Two thin square steel tubes, one inside the other, are held by a single M8 bolt that runs right across both. Tightened on its own, the bolt would pull the upper walls in. Design the piece that carries the bolt's pull past them.

Take the inner face of the inner tube's lower wall as datum. The piece stands there, round the bolt, on a 9 mm hole. The outer tube's upper face is 42.0 mm above. The holes in both upper walls are 12.5 mm. The bolt head is 14 mm across and must not touch the upper wall. Allow for 10 kN of bolt pull. Damp indoor docks; 21,000 a year.

The bolt's pull has to go from its head straight down to the lower walls, so the piece is a plain tube in compression.

Its length is 42.5 mm, which leaves it 0.5 mm proud of the upper face. The head then always lands on the sleeve. The outside is 12 mm, to drop through the 12.5 mm holes. The bore is 9 mm, for an easy fit on M8.

That leaves a ring of 49.5 mm², and 10 kN makes 202 N/mm². S235 would be close to yield, so I use S355. Precision tube needs only sawing to length and tumbling, which takes the burrs off the ends. Zinc plate keeps rust out of the joint.

The model, in build123d:

```python
"""Crush sleeve."""

from build123d import *

POST = 45
POST_WALL, INNER_WALL = 1.5, 1.5  # the tubes nest with 2 of play, and 0.8 at their limits of size and coat
CRUSH_D = 12
CRUSH_PROUD = 0.5
SCREW_HOLE = 9
CRUSH_L = POST - POST_WALL - INNER_WALL + CRUSH_PROUD  # from the inner tube's lower wall out through the outer tube's upper wall
BASE = (Align.CENTER, Align.CENTER, Align.MIN)
outside = CRUSH_D
bore = SCREW_HOLE
length = CRUSH_L

with BuildPart() as tube:
    Cylinder(outside / 2, length, align=BASE)
    Hole(bore / 2)

result = tube.part
```
